- Pushes a track's rear idler outward to tension the track, by spanner. It surrounds the rod that guides the idler and must not load it. 24 a year.
- Datum: the steel collar face it pushes against, 50 mm across; distances run rearward.
- Rod: 33.9 mm round from 6 mm on. Ahead of that it tapers up over 12 mm to a hexagon measuring 37 mm over its corners. The rod moves with the idler, 50 mm in and 10 mm out. It is bent by up to 6,400 N upward on the idler's axle, 310 mm behind the datum (a full payload on a 50% slope).
- Nut: M39 × 1.5, 14 mm thick, its front face at 104 mm, moving with the idler. It seats flat in the idler's block and can shift 0.5 mm sideways. Behind it is a 41 mm bore, 60 mm deep.
- Thrust: up to 17 kN, from preload and both strands of the track.
- Mud and water; adjusted in the field.

The screw has to be a tube, with an M39 thread outside and a moving rod inside. A 34.6 mm bore clears the round of the rod, while that is straight, by 0.35 mm all round and leaves about 1.3 mm under the thread. That is 144 mm² of steel, so 17 kN gives 118 MPa, easy for 42CrMo4. A wall that thin would chatter under a threading tool, so the thread is cut while the bar is solid and the bore follows.

With the idler 10 mm out, the rod's hexagon comes inside the head, so the bore opens to 39 mm there and then tapers back. It is back to 34.6 mm at 16 mm, where the rod's own taper ends; at 14 mm the rod would still taper and have only 0.09 mm left. The head is 50 mm across flats, reaches 16 mm behind the datum, and pushes on a ring from 39 to 45 mm. A second hexagon, 37 mm across flats, is milled into the thread from 35 to 52 mm, 2 mm short of the nut's innermost place.

The screw ends 128 mm behind the datum, so it still fills the nut when the idler is right out. With its dome it is 130 mm long. Zinc plating protects it.

The rod doesn't stay straight, though. With 6,400 N on the idler it bends 1.0 mm at the screw's rear end, 128 mm behind the collar, so the 0.35 mm would be used up at about 2,200 N. On flat seats the thrust would hold the screw square, and from there on it would load the rod, which it must not. So the screw has spherical seats at both ends, greased, and follows the rod. The head is domed to a radius of 37.5 mm, centred 30 mm behind the datum, and stands 2 mm into the collar.

This asks something of the neighbours. The collar's designer is asked for a dish of the same radius, 45 mm across at the collar's face. The nut's designer is asked for the same dish in the nut's rear face, which leaves 12 mm of thread. The block's designer is asked for a steel ring behind the nut, 51 mm across with a 41 mm bore, domed to 37.5 mm radius about a point 148 mm behind the datum; the nut's seat in the block goes 6 mm deeper for it.

The screw then tilts by up to 0.7° in the collar and keeps within 0.2 mm of the bent rod's middle along the 34.6 mm bore. At the head's front it is 0.4 mm off, where the rod's hexagon has 1 mm. The nut tilts by 0.5° in the block, which takes 0.35 mm of its 0.5 mm of play. With head and nut both domed, the screw's rear end would be 0.7 mm off and still touch.

The part in build123d (millimetres):

```python
"""Tension screw. M39 x 1.5, loose on the rod. It only pushes, between the dished steel collar and the floating nut, and tilts with the bent rod; z runs rearward, and the collar's face is at z = 418."""

import math
from build123d import *

LEG_X = (335, 410)
SCREW_D = 39
SCREW_BORE = 34.6
SCREW_HEX = (453, 470)
SCREW_FLATS = 37
HEAD_T, HEAD_FLATS, HEAD_RELIEF = 16, 50, (39, 16)
HEAD_DOME = (37.5, 30)  # its radius, and how far its centre lies behind the collar's face
NUT_T = 14
TAKE_UP = (-50, 10)
GUIDE_COLLAR = (52, 8)
HEAD_X = LEG_X[1] + GUIDE_COLLAR[1]
BLOCK_X = (522, 566)
SCREW_THREAD = (HEAD_X + HEAD_T + 3, BLOCK_X[0] + NUT_T + TAKE_UP[1])


def polar(radius, degrees, about=(0, 0)):
    return about[0] + radius * math.cos(math.radians(degrees)), about[1] + radius * math.sin(math.radians(degrees))


def turn_at(before, at, after):
    """The two directions at a corner, and the angle by which it turns left."""
    a, b = (Vector(*at[:2]) - Vector(*before[:2])).normalized(), (Vector(*after[:2]) - Vector(*at[:2])).normalized()
    return a, b, math.atan2(a.cross(b).Z, a.dot(b))


def outline(points, radius=0, bevel=False):
    """A face through corners (x, y) or (x, y, radius); with bevel the third size is a chamfer."""
    if sum(p[0] * q[1] - q[0] * p[1] for p, q in zip(points, [*points[1:], points[0]])) < 0:
        points = points[::-1]
    corners = []
    for i, p in enumerate(points):
        a, b, turn = turn_at(points[i - 1], p, points[(i + 1) % len(points)])
        size, at = p[2] if len(p) > 2 else radius, Vector(*p[:2])
        back = size if bevel else size * math.tan(abs(turn) / 2)
        corners.append((at - a * back, at + b * back, a))
    with BuildSketch(mode=Mode.PRIVATE) as face:
        with BuildLine():
            for (start, end, way), (following, _, _) in zip(corners, [*corners[1:], corners[0]]):
                if (end - start).length > 1e-6:
                    Line(start, end) if bevel else TangentArc(start, end, tangent=way)
                if (following - end).length > 1e-6:
                    Line(end, following)
        make_face()
    return face.sketch


def half_section(points):
    """The half section of a turned piece through (radius, z) or (radius, z, chamfer)."""
    return Plane.XZ * outline(points, bevel=True)


def hexagon(flats, radius=0):
    """With its flats toward X."""
    return outline([polar(flats / math.sqrt(3), 30 + 60 * i) for i in range(6)], radius)


def flats(across, start, end):
    """Mills a hexagon between two heights."""
    with BuildSketch(Plane.XY.offset(start), mode=Mode.PRIVATE) as waste:
        Circle(across)
        add(hexagon(across), mode=Mode.SUBTRACT)
    extrude(waste.sketch, end - start, mode=Mode.SUBTRACT)


r, bore, corner, relief, back = SCREW_D / 2, SCREW_BORE / 2, 28, HEAD_RELIEF[0] / 2, HEAD_X + HEAD_T
section = [(relief, HEAD_X - 3), (corner, HEAD_X - 3), (corner, back, 2), (r, back), (r, SCREW_THREAD[1], 0.8), (bore, SCREW_THREAD[1]),
           (bore, HEAD_X + HEAD_RELIEF[1]), (relief, HEAD_X + HEAD_RELIEF[1] - 6)]
with BuildPart() as front:  # what is turned off ahead of the head's dome
    with Locations((0, 0, HEAD_X)):
        Cylinder(corner + 1, 12)
    with Locations((0, 0, HEAD_X + HEAD_DOME[1])):
        Sphere(HEAD_DOME[0], mode=Mode.SUBTRACT)
with BuildPart() as screw:
    revolve(half_section(section), Axis.Z)
    add(front.part, mode=Mode.SUBTRACT)
    flats(HEAD_FLATS, HEAD_X, back)
    flats(SCREW_FLATS, *SCREW_HEX)

result = screw.part
```
